- Two a year: one lines the top of a plotter's hollow beam, the other the bottom. Each ties the outer skin's three lengths together.
- Datum: middle of the beam's length, mid-height, inside face of the back skin.
- The skin's seams lie 106 mm left and 118 mm right of the middle.
- Cross walls 124 mm high fit between the two pieces. The end walls' folds begin 269 mm each way from the middle.
- Within 60 mm of each end, the cross walls' tongues, 55.8 mm high about mid-height, must reach the back skin.
- A slot 13 mm high in the back skin stays open.
- The end walls' flaps lie outside, from 65 to 68 mm off mid-height.
- A front strip begins 62 mm forward.
- From 206 mm out to the middle, on both sides, 3 mm linings cover the inner face.
- Load: 60 N along the beam. The machine is carried by hand, so weight counts.

To bridge the seams this piece must run through in one length, 538 mm. It is an angle in 3 mm card, laser-cut, scored and folded: one leg 62 mm deep under the skin's top or bottom, the other glued to the back.

The back leg starts 17 mm from mid-height, clear of the slot. In the last 60 mm at each end it starts at 28 mm, which leaves a 56 mm opening for the cross walls' tongues. Two fingered slits, 111 mm each way from the middle, part the back leg so that it folds in three shorter lengths.

Four windows of 70 x 34 mm save weight where the linings cover them. They lie between and beyond the slits, so no section loses both. The weakest section, at a slit, keeps about 200 mm², and 60 N there is 0.3 MPa.

The model, in FreeCAD:

```python
"""Inner wall, drawn lying on its back leg: x runs from mid-height to the top or bottom, y along the beam, z forward from the back skin."""

import math

import FreeCAD as App
import Part
from FreeCAD import Vector

T = 3
FOLD_R = T  # each fold is scored from outside, and glue is run into the open score; the crease is drawn round
BEAM_H = 142
BEAM_D = 68
STAGE_L = 550
FINGER_W = 4  # of the fingers along the slits
FINGER_L = 3
SLIT_AT = 111  # each way from the middle, a fingered slit parts the inner walls' back flaps
SLIT_W = 0.4
WINDOW = (70, 34)  # lightens the inner walls under the linings
WINDOW_AT = (52, 165)
SLOT_R = 4
BAY = 54  # clear length of an end bay
INSIDE_H = BEAM_H - 6 * T  # shell, tuck and inner wall lie on each other
BACK_OPEN_MIDDLE = 34  # back wall left bare between the inner walls' flaps
BACK_OPEN_BAY = 56


def folded(span, flap, y0, y1, start):
    """A web on XY, from x = start to half the span, with a flap folded up at its +x side."""
    half = span / 2
    r = FOLD_R + T
    cx = half - r

    def on_fold(radius):
        d = radius * math.sqrt(0.5)
        return Vector(cx + d, y0, r - d)

    p = [
        Vector(start, y0, 0),
        Vector(cx, y0, 0),
        Vector(half, y0, r),
        Vector(half, y0, flap),
        Vector(half - T, y0, flap),
        Vector(half - T, y0, r),
        Vector(cx, y0, T),
        Vector(start, y0, T),
    ]
    outline = Part.Wire([
        Part.LineSegment(p[0], p[1]).toShape(),
        Part.Arc(p[1], on_fold(r), p[2]).toShape(),
        Part.LineSegment(p[2], p[3]).toShape(),
        Part.LineSegment(p[3], p[4]).toShape(),
        Part.LineSegment(p[4], p[5]).toShape(),
        Part.Arc(p[5], on_fold(FOLD_R), p[6]).toShape(),
        Part.LineSegment(p[6], p[7]).toShape(),
        Part.LineSegment(p[7], p[0]).toShape(),
    ])
    return Part.Face(outline).extrude(Vector(0, y1 - y0, 0))


def web_cutter(x, y, length, width):
    """A box through the web, centred on x, y."""
    return Part.makeBox(length, width, T, Vector(x - length / 2, y - width / 2, 0))


half, edge = STAGE_L / 2 - 2 * T, BACK_OPEN_MIDDLE / 2
count = int((INSIDE_H / 2 - FOLD_R - edge) / FINGER_W)
wall = folded(INSIDE_H + 2 * T, BEAM_D - 2 * T, -half, half, edge)

# the back flap is shorter in the end bays, and folds in three lengths
cutters = [web_cutter(0, y, BACK_OPEN_BAY, 2 * (BAY + 2 * T)) for y in (half, -half)]
for y in (-SLIT_AT, SLIT_AT):
    for k in range(count):
        cutters.append(web_cutter(edge + (k + 0.5) * FINGER_W, y + (-1) ** k * FINGER_L / 2, FINGER_W + SLIT_W, SLIT_W))
    for k in range(1, count):
        cutters.append(web_cutter(edge + k * FINGER_W, y, SLIT_W, FINGER_L))
wall = wall.cut(cutters[0].multiFuse(cutters[1:]).removeSplitter())

windows = []
for side in (-1, 1):
    for at in WINDOW_AT:
        corner = Vector(INSIDE_H / 2, side * at - WINDOW[0] / 2, (BEAM_D - T) / 2 - WINDOW[1] / 2)
        window = Part.makeBox(T, WINDOW[0], WINDOW[1], corner)
        windows.append(window.makeFillet(SLOT_R, [e for e in window.Edges if e.BoundBox.XLength > T / 2]))
wall = wall.cut(windows).removeSplitter()

result = wall
Part.show(result)
```
